- Keeps a servo's circuit board pressed up against four ledges in the case, so that it cannot rattle in a running car.
- It lies between the flat floor of the bottom cover and the underside of the board, 1.1 mm apart once the cover is screwed on.
- Free area under the board: x within ±5.5, y from -7 to 14, measured from the middle of the case. Outside it are soldered motor tags and sensor wires. The lead's three small solder joints, at y = 9.7 within x = ±2.4, may be covered.
- It has to stay in the cover while the cover is turned over and fitted.
- Warmth up to 50 °C. 50,000 a year.

The gap varies with two mouldings and a board, so the pad must be soft and clearly thicker than the gap. Foam of 1.6 mm is squeezed by 0.5, about a third. It still presses if the gap opens by a tenth or two, and it does not bow the board.

At 10 x 14 mm it spreads that push over the middle of the board and stays inside the free area; over the lead's joints the foam simply gives. Corners of 1 mm radius are slower to peel than sharp ones.

Self-adhesive sheet cut on a steel-rule die needs no fixing features in the cover: it is stuck to the floor and stays there while the cover is turned over.

CAD program (CadQuery, mm):

```python
"""Foam pad. Drawn at its free thickness: it presses the board onto the ledges.

The origin is the middle of its underside, which is stuck to the floor of the cover at x = 0, y = 4.5 from the middle of the case.
"""

import cadquery as cq

FOAM_W = 10
FOAM_L = 14
FOAM_T = 1.6
FOAM_R = 1

result = (
    cq.Workplane("XY")
    .rect(FOAM_W, FOAM_L)
    .extrude(FOAM_T)
    .edges("|Z")
    .fillet(FOAM_R)
)
```
